- One end of a slide-in engine frame needs a cover that lets cooling air in. A radiator fan at the far end draws the air through.
- Datum: the middle of the opening.
- Opening: 740 mm wide and 1,000 high, between four square tubes of 100 mm. The cover stands in the middle of their depth.
- Free area for air: at least 0.2 m².
- A starter battery stands behind it, 150 mm or more away.
- No load but its own weight and the engine's shaking.
- Outdoors in a port, with rain and salt.
- 30 a year; no press tools.

With hardly any load, 3 mm mild steel is enough, and it is thick enough to weld to the frame's tubes without burning through. At 30 a year the openings are cut by laser together with the outline. A punched or pressed louvre would need a tool.

The sheet is 737 x 997, for the opening of 740 x 1,000. It has 22 slots of 270 x 40 in two columns, at a pitch of 70 mm. Together they open 0.236 m², about a third of the face and more than the 0.2 asked for.

Bars of 30 mm remain between the slots and a 50 mm post between the columns, so no bar is longer than 270 mm. The slots' corners are rounded to 10 mm, so that shaking starts no crack there. A closed margin of 73.5 mm at the sides and 128.5 above and below stiffens the edge.

A sheet of the full 740 x 1,000 would have no gap to the tubes, and its square corners would meet the welds where the tubes join, so it wouldn't slide into a welded frame of the nominal size. The outline is therefore 3 mm smaller each way, which leaves 1.5 mm all round for the weld to bridge, and each corner is cut off by 10 mm at 45 degrees.

The part in build123d (millimetres):

```python
"""Pack end sheet."""

from build123d import *

PACK_XS = (-1460, -520)
PACK_YS = (-1150, 2800)
PACK_ZS = (200, 1400)
PACK_TUBE = 100
PACK_W, PACK_L, PACK_H = (high - low - 2 * PACK_TUBE for low, high in (PACK_XS, PACK_YS, PACK_ZS))  # clear between the tubes
PACK_SHEET_T = 3
PACK_SHEET_GAP, SNIPE = 1.5, 10  # all round, for the weld to bridge; off each corner, to clear the welds where the tubes join


def outline(corners):
    """A sketch through corners (u, v), or (u, v, radius) where one is rounded."""
    with BuildSketch() as sketch:
        Polygon(*[corner[:2] for corner in corners], align=None)
        for u, v, radius in [corner for corner in corners if len(corner) == 3]:
            fillet(sketch.vertices().sort_by_distance((u, v, 0))[0], radius)
    return sketch.sketch


def blank(corners, holes=(), windows=(), datum=(0, 0)):
    """A sketch with holes (u, v, d) and windows (u, v, width, height, radius); datum becomes its origin."""
    with BuildSketch() as sketch:
        add(outline([(u - datum[0], v - datum[1], *radius) for u, v, *radius in corners]))
        for u, v, d in holes:
            with Locations((u - datum[0], v - datum[1])):
                Circle(d / 2, mode=Mode.SUBTRACT)
        for u, v, *size in windows:
            with Locations((u - datum[0], v - datum[1])):
                RectangleRounded(*size, mode=Mode.SUBTRACT)
    return sketch.sketch


t = PACK_SHEET_T
x, z = PACK_W / 2 - PACK_SHEET_GAP, PACK_H / 2 - PACK_SHEET_GAP
right = [(x - SNIPE, -z), (x, SNIPE - z), (x, z - SNIPE), (x - SNIPE, z)]
corners = right + [(-u, v) for u, v in right[::-1]]
holes = ()
windows = [(x, 70 * k, 270, 40, 10) for x in (-160, 160) for k in range(-5, 6)]
datum = (0, 0)

with BuildPart() as piece:
    extrude(blank(corners, holes, windows, datum), t / 2, both=True)

result = piece.part
```
